When a roofer unscrews our clamp bolt, the aluminium cap has to rise with it. This part does that, and is the lower stop.

Measure down from the cap's top face, where the flange teeth of the 1/4-20 bolt (6.35 mm thread) rest. Inside them, the head's underside is 0.3 mm above that face. The cap's crown is 4 mm thick with an 8 mm hole. Below it, two legs stand 10.1 mm apart, narrowing to 9.8 mm at their tips, with 0.6 mm radii in the top corners. The cap needs about 0.2 mm of free play.

At the lowest setting, 5.6 mm down, you land on a post, 9.525 mm across flats with a 7.4 mm mouth. Tightened with no modules in place, that is 6 kN; none of it may pass through the cap. Turn with the bolt and never come off it. Outdoor use, 1,000,000 a year.

The stop force has to reach the bolt's head without squeezing the cap, so the collar is a ring with a sleeve that runs up through the crown.

The sleeve is 7.8 mm in diameter, free in the 8 mm hole, and its 6.35 mm bore passes the thread. It butts on the recessed underside of the head. That contact, not an adjustment, sets the 0.2 mm of play. At 6 kN its section of 16.1 mm² sees 373 MPa, so it is 304 stainless, work-hardened by cold forming to 450 MPa or more.

The ring is 9.5 mm in diameter and 1.4 mm thick. It passes between the leg tips with 0.15 mm a side and laps the post's rim around its mouth. A 0.3 mm chamfer on its upper edge clears the radii in the cap's corners, so that it lifts on its flat face.

Crimping the ring into the thread keeps the collar on the bolt.

The model, in OpenSCAD:

```openscad
// Collar. The ring's underside lies on z = 0, 5.6 mm below the cap's top face; z points up, towards the bolt's head.

$fn = 96;

THREAD_D = 6.35;
CROWN_T = 4;
DISH_DEPTH = 0.3;
COLLAR_D = 9.5;
COLLAR_T = 1.4;
COLLAR_CHAMFER = 0.3;
SLEEVE_D = 7.8;
END_PLAY = 0.2;
COLLAR_DROP = CROWN_T + END_PLAY + COLLAR_T;
SLEEVE_TOP = COLLAR_DROP + DISH_DEPTH;
eps = 0.01;

module collar() {
    difference() {
        union() {
            rotate_extrude()
                polygon([
                    [0, 0],
                    [COLLAR_D / 2, 0],
                    [COLLAR_D / 2, COLLAR_T - COLLAR_CHAMFER],
                    [COLLAR_D / 2 - COLLAR_CHAMFER, COLLAR_T],
                    [0, COLLAR_T]
                ]);
            cylinder(d = SLEEVE_D, h = SLEEVE_TOP);
        }
        translate([0, 0, -eps])
            cylinder(d = THREAD_D, h = SLEEVE_TOP + 2 * eps);
    }
}

collar();
```
